A cast terminal box sits saddle-wise on a motor's round body, and the joint between them has to keep out coolant and oil. Please design the seal; we need 3,000 a year.

The body is 98 mm across. The box's saddle has a radius of 49.8, so 0.8 mm is left between them when the screws are tight. Take z along the body from the motor's mounting face, and angles from the top. The saddle reaches 51.5° down each side and runs from z 127 to 167.8. The box is open inside from z 132 to 163.8 and 38° to each side, and the sockets and leads under it need that opening nearly whole. Four M4 screws pass through the joint at ±44°, z 132.5 and 162.5. Their threads go right through the body's wall, and are set in locking compound. The body gets hot to the touch in normal running.

Oil and coolant point to nitrile rubber. A 1 mm sheet squeezed to 0.8 gives 20 % compression, and sheet that thin wraps round a 98 mm body by itself. So the gasket is cut flat with a steel-rule die, which is cheap at this number, and nothing has to be moulded.

It covers 51° to each side and z 127 to 167.8, which is almost the whole saddle. The window runs 36° to each side and from z 132 to 163.5, so its edge lies at or just inside the box's opening and the walls are fully backed.

The side strips are about 13 mm wide. Their four 4.5 mm holes leave at least 3 mm of rubber all round. The holes are wider than the screws, so the gasket can't stop what creeps in under a screw's head; the locking compound has to fill the thread all round and seal there. The front strip is 5 mm wide and the rear one 4.3. The corners are rounded to 3.

The model, in CadQuery:

```python
"""Box gasket."""

from math import cos, radians, sin, tan
import cadquery as cq

CLEARANCE = {2.5: 2.9, 3: 3.4, 4: 4.5, 5: 5.5}
GASKET_T = 1
FLANGE_W = 99
TUBE_D = 98
TUBE_BORE = 86
BOX_FRONT_Z = 127
BOX_REAR_Z = 167
BOX_TOP = 96
BOX_ROUND = 3
BOX_DRAFT = 0.75
BOX_WALL = 3.5
BOX_FRONT_WALL = 6
FOOT_Y = 31
BOX_SCREW_ANGLE = 44
BOX_SCREW_ZS = (132.5, 162.5)
BOX_SCREWS = [(side * BOX_SCREW_ANGLE, z) for side in (1, -1) for z in BOX_SCREW_ZS]
GASKET_ARC, GASKET_WINDOW_ARC = 51, 36


def polar(radius, angle):
    return (-radius * sin(radians(angle)), radius * cos(radians(angle)))


def draft(depth, angle=2):
    return depth * tan(radians(angle))


def radial(angle, radius, z):
    """A plane on a cylinder about the axis, looking outward."""
    return cq.Plane(origin=(*polar(radius, angle), z), xDir=(0, 0, 1), normal=(*polar(1, angle), 0))


def sector(bore, outside, start, end, z=0):
    middle = (start + end) / 2
    return (
        cq.Workplane("XY", origin=(0, 0, z))
        .moveTo(*polar(bore / 2, start))
        .threePointArc(polar(bore / 2, middle), polar(bore / 2, end))
        .lineTo(*polar(outside / 2, end))
        .threePointArc(polar(outside / 2, middle), polar(outside / 2, start))
        .close()
    )


BOX_HEIGHT = BOX_TOP - FOOT_Y
BOX_FOOT_REAR_Z = BOX_REAR_Z + draft(BOX_HEIGHT, BOX_DRAFT)
GASKET_WINDOW_Z = (BOX_FRONT_Z + BOX_FRONT_WALL - 1, BOX_REAR_Z - BOX_WALL)

z0, z1 = GASKET_WINDOW_Z
window = sector(TUBE_BORE, FLANGE_W + 2, -GASKET_WINDOW_ARC, GASKET_WINDOW_ARC, z0).extrude(z1 - z0)
gasket = (
    sector(TUBE_D, TUBE_D + 2 * GASKET_T, -GASKET_ARC, GASKET_ARC, BOX_FRONT_Z)
    .extrude(BOX_FOOT_REAR_Z - BOX_FRONT_Z)
    .cut(window)
    .edges()
    .filter(lambda e: e.geomType() == "LINE" and abs(e.Length() - GASKET_T) < 0.01)
    .fillet(BOX_ROUND)
)
for a, z in BOX_SCREWS:
    screw = cq.Workplane(radial(a, TUBE_D / 2 + GASKET_T, z)).circle(CLEARANCE[4] / 2).extrude(2, both=True)
    gasket = gasket.cut(screw)

result = gasket
```
